To open the tilt latch of a vacuum lifter, the operator presses this lever down with a gloved hand. It is welded to the outboard face of a 14 mm square bar; that face is 11 mm outboard of the latch's pivot and its middle 63 mm above it. The latch opens through 11 degrees against a spring that reaches about 1.5 Nm. Below the lever's path, a charging plug lies 31 to 49 mm outboard with its top 46 mm above the pivot, and a filter bowl 120 to 158 mm outboard with its top 25 mm up; neither may be touched. A reservoir's side wall runs along the lever, 4 mm from its plane. Someone may press with 100 N. It lives outdoors, and 150 are made a year.

A straight strip on edge is enough: 135 mm long, 13 mm high and 6 mm thick, laser cut from S355, tumbled and coated with the latch.

Its end is 146 mm outboard of the pivot, so the spring's 1.5 Nm needs only about 10 N of hand force. At full opening the end drops 29 mm and still passes about 3.3 mm above the top of the filter bowl; a deeper strip would use up that gap.

Standing on edge, the strip is stiff in the direction of the push and thin toward the reservoir. A press of 100 N at the end gives 13.5 Nm at the weld. With a modulus of 6 × 13² / 6 = 169 mm³, that is 80 MPa.

The height of 13 mm leaves 0.5 mm of the bar's face above and below. The two outer corners are rounded to 4 mm for the hand.

CAD program (FreeCAD, mm):

```python
"""Latch lever.

The origin is at mid-height of the welded end, on the face toward the reservoir, 11 mm outboard of the latch's pivot and 63 mm above it.
On the lifter -x points outboard, y up and z away from the reservoir.
"""

import FreeCAD as App
import Part
from FreeCAD import Vector

LATCH_LEVER_L = 135
LATCH_LEVER_H = 13
LATCH_LEVER_T = 6

h = LATCH_LEVER_H / 2
lever = Part.makeBox(LATCH_LEVER_L, LATCH_LEVER_H, LATCH_LEVER_T, Vector(-LATCH_LEVER_L, -h, 0))

# round the two upright edges at the outboard end
corners = [
    e for e in lever.Edges
    if abs(e.CenterOfMass.x + LATCH_LEVER_L) < 1e-4 and abs(e.CenterOfMass.z - LATCH_LEVER_T / 2) < 1e-4
]
lever = lever.makeFillet(4, corners)

result = lever
Part.show(result)
```
